This shaft carries everything that spins in a robot's elbow drive. Positions are in mm from the joint's output face.

- Lip seal for grease, on Ø35, at 15
- Wave generator of the reducer: bore Ø35, 18.2 to 48, with a 4 mm key
- Ball bearings 40 × 52 × 7: at 48 to 55 and 106 to 113
- Magnet ring: bore Ø45, 72 to 97, bonded
- Brake disc: bore Ø38, 119 to 133, with a 4 mm key
- Encoder ring: bore Ø36.032, 134.5 to 140

A Ø26 tube that belongs to the output runs through the middle and must not touch. The motor gives up to 6 Nm and 3,025 rpm. The wave generator pushes with about 290 N, either way, and the front bearing is the one that takes it. Run-out spoils both reducer and encoder. We need 600 a year.

The list of seats nearly writes the outline. The largest diameter, a Ø49 collar, stands in front of the magnet ring, and the shaft steps down from it both ways, so every piece slides on from its own end.

I turn it from C45 tube, 127.5 mm long, with a Ø27 bore that clears the inner tube by 0.5 mm. Strength is not the issue: even if only the ring under the keyway carried, Ø30 over Ø27, 6 Nm would give 3.3 MPa of shear.

The wave generator sits between the front bearing and a 1.5 mm circlip, so thrust passes to that bearing both ways. A groove no wider than the ring is thick might not let it in; DIN 471 asks for 1.6 mm. The groove runs from 16.7 to 18.3, so the extra 0.1 mm lies under the wave generator, and the ring still fills the gap between that and the groove's front wall. The keyways are 12 mm long and 2.5 mm deep. The front one leaves 1.5 mm above the bore, enough for a key force of 6 / 0.0175 = 343 N.

C45 can be hardened locally, which the seal's track needs. The bearing journals are ground to Ø40.012 for a light press. A grinding wheel can't cut a sharp corner, and a bearing that rides on the radius left there runs out. So each journal has a relief at its shoulder, 1 mm wide and 0.2 mm deep. The relief's root is rounded by 0.2 mm, which stays below the journal and clear of the bearing. The magnet seat is Ø44.9, to leave room for adhesive.

The model, in CadQuery:

```python
"""Medium rotor shaft. z = 0 lies 96 mm behind the joint's output face, from which the brief counts; +z points away from the output."""

import cadquery as cq

FIT = 0.04  # play of a slip fit, on the diameter
CLOSE = 0.02  # play of what centres the rotor, the wave generator and the encoders: H6/h6, gauged on the lathe
BOND = 0.1  # play of a bonded seat
PRESS = 0.012  # bearing journals, k5
RELIEF = (1, 0.2)  # for the grinding wheel, at a journal's shoulder: width, depth
CLIP_ROOM = 0.1  # DIN 471: the shaft's groove is wider than its ring by this
LEAD = 0.5  # lead-in chamfer
BEARING_W = 7
HUB_H = 4
LID_RECESS = 1.5
ENCODER_H = 5.5
ENCODER_GAP = 0.5
ROTOR_SEAL_W, WAVE_GAP = 4, 2.2  # the lip seal on the rotor's end; from the output flange to the wave generator

# What stands behind the motor
shaft_bore = 27
wave_seat = 35
wave_clip = (33, 1.5)  # DIN 471: groove diameter, thickness
bearing = (40, 52)  # both of the rotor's: bore, outside
bearing_clip = (55, 2)  # DIN 472: groove diameter, thickness
magnet_seat = 45
brake_seat = 38
encoder_seat = 36
width, length, depth = 4, 12, 2.5  # key: width and height, length, depth in the shaft
wall = 8
brake_h = 20
clip_land = 3 * (bearing_clip[0] - bearing[1]) / 2  # DIN 472: three groove depths stand behind the groove

# The joint
face = 96  # from the origin to the output flange's face
spline_t = 15
cross_roller_w = 24
brim = 4
recess = 9.5
web = 6.5
flange_t = 4
stack, end_turns = 25, 7  # stator

z_spline = -face + recess + web
z_roller = z_spline + spline_t
z_brim = z_roller + cross_roller_w
z_lid = z_brim + brim
z_carrier = z_lid + flange_t
z_front = z_carrier - LID_RECESS - clip_land - bearing_clip[1] - BEARING_W  # the locating bearing
z_seal = z_spline - ROTOR_SEAL_W
z_wave = z_spline + WAVE_GAP
z_stack = z_carrier + 2 + end_turns
z_floor = z_stack + stack + end_turns + 2
z_back = z_floor + wall
z_motor_ring = z_back + brake_h + ENCODER_GAP

# Bearing and wave generator stand between a shoulder and a circlip; a lip seal runs on the end before them.
start, end = z_seal + 0.5, z_motor_ring + ENCODER_H
z_magnets, z_rear = z_stack + stack + 1, z_floor + BEARING_W
z_shoulder = z_front + BEARING_W
wide, deep = RELIEF

# radii
bore = shaft_bore / 2
wave = (wave_seat - CLOSE) / 2
journal = (bearing[0] + PRESS) / 2
relief = journal - deep
shoulder = (bearing[0] + 3) / 2
magnets = (magnet_seat - BOND) / 2
collar = (magnet_seat + 4) / 2
brake = (brake_seat - FIT) / 2
encoder = (encoder_seat + PRESS) / 2

shaft = (
    cq.Workplane("XZ")
    .moveTo(bore, start)
    .lineTo(wave - LEAD, start)
    .lineTo(wave, start + LEAD)
    .lineTo(wave, z_front + 0.2)
    .lineTo(journal - 0.2, z_front + 0.2)
    .lineTo(journal, z_front + 0.4)
    .lineTo(journal, z_shoulder - wide)
    .lineTo(relief, z_shoulder - wide)
    .lineTo(relief, z_shoulder - deep)
    .tangentArcPoint((relief + deep, z_shoulder), relative=False)
    .lineTo(shoulder, z_shoulder)
    .lineTo(shoulder, z_stack - 3)
    .lineTo(collar, z_stack - 3)
    .lineTo(collar, z_stack)
    .lineTo(magnets, z_stack)
    .lineTo(magnets, z_magnets - LEAD)
    .lineTo(magnets - LEAD, z_magnets)
    .lineTo(shoulder, z_magnets)
    .lineTo(shoulder, z_floor)
    .lineTo(relief + deep, z_floor)
    .tangentArcPoint((relief, z_floor + deep), relative=False)
    .lineTo(relief, z_floor + wide)
    .lineTo(journal, z_floor + wide)
    .lineTo(journal, z_rear)
    .lineTo(brake, z_rear + 1)
    .lineTo(brake, z_motor_ring)
    .lineTo(encoder, z_motor_ring)
    .lineTo(encoder, end - LEAD)
    .lineTo(encoder - LEAD, end)
    .lineTo(bore, end)
    .close()
    .revolve(360, (0, 0, 0), (0, 1, 0))
)

# the room lies under the wave generator
shaft_groove = (
    cq.Workplane("XY", origin=(0, 0, z_wave - wave_clip[1]))
    .circle(bearing[0] / 2)
    .circle(wave_clip[0] / 2)
    .extrude(wave_clip[1] + CLIP_ROOM)
)
shaft = shaft.cut(shaft_groove)

key_heights = (z_wave + 2 + length / 2, z_back + (HUB_H + brake_h) / 2)
for d, z in zip((wave_seat, brake_seat), key_heights):
    keyway = (
        cq.Workplane("YZ", origin=(d / 2 - depth, 0, z))
        .slot2D(length, width, 90)  # for a key to DIN 6885 A
        .extrude(depth + 1)
    )
    shaft = shaft.cut(keyway)

result = shaft
```
